A sheet front panel, 600 mm wide, is screwed to two posts along its edges and would drum and bow in between. A cross rail behind it must support its middle and tie the posts together.

- The posts are 30 mm square tubes, 536 mm apart between their inner faces. The rail's front must be flush with theirs.
- The panel is held to the rail by one M6 screw at mid-span and mid-height, in a blind rivet nut with a 9 mm body.
- Someone leaning on the panel may put 300 N on the rail's middle.
- Surroundings: ammonia, dust, a weekly hosing.
- Each frame has one rail low down and one at waist height, which makes 240 a year.

Leaning is the load that counts: 300 N in the middle of 536 mm gives 300 × 536 / 4 = 40 N m. A 30 x 30 x 1.5 mm square tube in S235 has a section modulus of 1460 mm³, or about 1170 mm³ where the nut's hole weakens the front wall. That makes some 34 MPa, so no heavier wall is needed.

The tube has the posts' width, so it lies flush at the front and can be welded all round. It is sawn square to 536 mm.

There are only two holes. One of 9 mm in the front wall takes the rivet nut; the wall behind stays whole. One of 4 mm underneath, also at mid-span, lets welding gas out and water drain. Both frame positions take the same piece.

CAD program (OpenSCAD, mm):

```openscad
// Panel rail.

$fn = 96;

VENT = 4;
TUBE = 30;
TUBE_WALL = 1.5;
FRAME_X = 283;
FRAME_INNER = FRAME_X - TUBE / 2;
RIVET_NUT_D = 9;

module rounded_square(size, r) {
    offset(r = r)
        square(size - 2 * r, center = true);
}

module square_tube(size, wall, length) {
    linear_extrude(height = length, center = true)
        difference() {
            rounded_square(size, 2 * wall);
            rounded_square(size - 2 * wall, wall);
        }
}

// Along z; y points up and x to the front.
module cross_rail() {
    difference() {
        square_tube(TUBE, TUBE_WALL, 2 * FRAME_INNER);
        rotate([90, 0, 0])
            cylinder(d = VENT, h = TUBE);
    }
}

difference() {
    cross_rail();
    rotate([0, 90, 0])
        cylinder(d = RIVET_NUT_D, h = TUBE);
}
```
